On a robot's forearm, this tray carries a hose retractor and its cover. Coordinates (x, y) in mm: x forward from the elbow axis, y left of the arm's middle, z up from the arm's pads.

- Pads: M10 at x −168 and 205, y ±40.
- Front stay: M6 at (422, −15), (422, 25), (422, 49).
- Hose clamps, M8 pairs, on top: (10, 183)–(10, 299), (50, −54)–(50, 62). Below: (521, −78)–(419, −132), (382, −83)–(298, −128), (−60, 102)–(−60, 198).
- Hose guide, facing forward at x 455: spigot 85.5 at y 4, z 55; M5 at ±46 across, ±24 up. Spring force on it: 290 N.
- Socket bracket: M6 at (205, 206), (205, 242). Leads rise to it from below, just ahead.
- Cover: M6 at (410, −70), (410, 302), (−152, −73), (−152, 305), (−312, 56), (−312, 176).
- Under 6 kg; 1,000 a year.

Everything lies on one level except the hose guide, so one sheet with one fold does the job. The front edge turns up into a wall 340 mm wide and 109 high, with an 86 mm hole for the guide. The spring's 290 N at 55 mm gives 16 N m at the fold. The guide sits near the wall's right end, so only about 160 mm of the fold takes it: about 24 MPa in 5 mm sheet, far below the 160 MPa or so at which 5052-H32 yields.

Aluminium 5052 bends without cracking and keeps the tray at about 4.4 kg; steel of that thickness would weigh nearly 13. The outline follows the cover's screws, and a wing to the right carries two of the three clamps that hang below. A slot of 193 × 183 mm lets the leads up to their sockets.

Laser cutting makes the outline and most of the plain holes. The guide's 86 mm hole comes down to z 12, 0.5 mm into the bend, so it is cut after folding; cut before, it would be pulled out of round. The holes for M6 clinch nuts, under the cover and the bracket, are drilled in a jig, because those nuts need a close fit.

CAD program (CadQuery, mm):

```python
"""Retractor tray."""

import math
import cadquery as cq


def grid(xs, ys):
    return [(x, y) for x in xs for y in ys]


def holder_spots(half, x, y, angle):
    """The two screws of a conduit holder, either side of its middle."""
    turn = math.radians(angle)
    return [(x + way * half * math.cos(turn), y + way * half * math.sin(turn)) for way in (-1, 1)]


BIG_HOLDER, SMALL_HOLDER = 58, 48  # for the conduits: from the middle to a screw
TUBE_HOLDER_H = 50
ARM_PADS = (-168, 205)
CLINCH_D = 8.7  # hole for a self-clinching M6 nut

TRAY_T = 5
RETRACTOR_FRONT = 450
RETRACTOR_Y = 116
RETRACTOR_H = 104
HOSE_OUT = 4
HOSE_IN = 241
SPRING_TUBE_BORE = 86
INTERFACE_Y = 224

TRAY_WALL = (RETRACTOR_Y - 170, RETRACTOR_Y + 170)
TRAY_END = RETRACTOR_FRONT - 14
TRAY = [(TRAY_END, RETRACTOR_Y + 194), (-164.8, RETRACTOR_Y + 230), (-322, RETRACTOR_Y + 107), (-322, RETRACTOR_Y - 107), (-164.8, RETRACTOR_Y - 230),
        (235, -90), (280, -150), (425, -150), (540, -90), (540, -62), (TRAY_END, -62)]
TRAY_FIXING = grid(ARM_PADS, [-40, 40])
TRAY_CLAMP_HOLES = [
    *holder_spots(BIG_HOLDER, 470, -105, 28),  # tool elbow
    *holder_spots(SMALL_HOLDER, 340, -105, 28),  # arm elbow
    *holder_spots(SMALL_HOLDER, -60, 150, 90),  # arm rear
    *holder_spots(BIG_HOLDER, 10, HOSE_IN, 90),  # loop
    *holder_spots(BIG_HOLDER, 50, HOSE_OUT, 90),  # spring tube
]
COVER_SPOTS = [(x, RETRACTOR_Y + way * y) for x, y in ((410, 186), (-312, 60)) for way in (1, -1)]
PILLAR_SPOTS = grid([-152], [RETRACTOR_Y - 189, RETRACTOR_Y + 189])
TRAY_INTERFACE_HOLES = grid([205], [INTERFACE_Y - 18, INTERFACE_Y + 18])
TRAY_SLOT = (232, 425, 66, INTERFACE_Y + 25)
STAY_SPAN = (-28, 62)
TRAY_STAY_HOLES = [(422, sum(STAY_SPAN) / 2 + y) for y in (-32, 8, 32)]

# floor
tray = (
    cq.Workplane("XY")
    .polyline(TRAY)
    .close()
    .extrude(TRAY_T)
    .edges("|Z")
    .filter(lambda e: e.Center().x > 200 and abs(e.Center().x - TRAY_END) > 1)
    .fillet(10)
    .edges("|Z")
    .filter(lambda e: e.Center().x < 0)
    .fillet(30)
    .edges("|Z")
    .edges(cq.selectors.NearestToPointSelector((TRAY_END, -62, TRAY_T / 2)))
    .fillet(3)
)

# front wall, bent up from the floor
inside, outside = RETRACTOR_FRONT, RETRACTOR_FRONT + TRAY_T
bend = 2.5 * TRAY_T
wall = (
    cq.Workplane("XZ", origin=(0, TRAY_WALL[1], 0))
    .moveTo(outside - 25, 0)
    .lineTo(outside - bend, 0)
    .tangentArcPoint((outside, bend), relative=False)
    .lineTo(outside, RETRACTOR_H + TRAY_T)
    .lineTo(inside, RETRACTOR_H + TRAY_T)
    .lineTo(inside, bend)
    .tangentArcPoint((outside - bend, TRAY_T), relative=False)
    .lineTo(outside - 25, TRAY_T)
    .close()
    .extrude(TRAY_WALL[1] - TRAY_WALL[0])
)

x0, x1, y0, y1 = TRAY_SLOT
slot = (
    cq.Workplane("XY")
    .center((x0 + x1) / 2, (y0 + y1) / 2)
    .rect(x1 - x0, y1 - y0)
    .extrude(TRAY_T)
    .edges("|Z")
    .fillet(40)
)

tray = tray.union(wall).cut(slot)

# holes in the floor
tray = (
    tray.copyWorkplane(cq.Workplane("XY", origin=(0, 0, TRAY_T)))
    .pushPoints(TRAY_FIXING)
    .hole(11, TRAY_T)
    .pushPoints(TRAY_CLAMP_HOLES)
    .hole(9, TRAY_T)
    .pushPoints(COVER_SPOTS + PILLAR_SPOTS + TRAY_INTERFACE_HOLES)
    .hole(CLINCH_D, TRAY_T)
    .pushPoints(TRAY_STAY_HOLES)
    .hole(7, TRAY_T)
)

# spring tube's guide in the wall
tray = (
    tray.copyWorkplane(cq.Workplane("YZ", origin=(outside, HOSE_OUT, TRAY_T + TUBE_HOLDER_H)))
    .pushPoints([(0, 0)])
    .hole(SPRING_TUBE_BORE, TRAY_T)
    .pushPoints(grid([-46, 46], [-24, 24]))
    .hole(5.5, TRAY_T)
)

result = tray
```
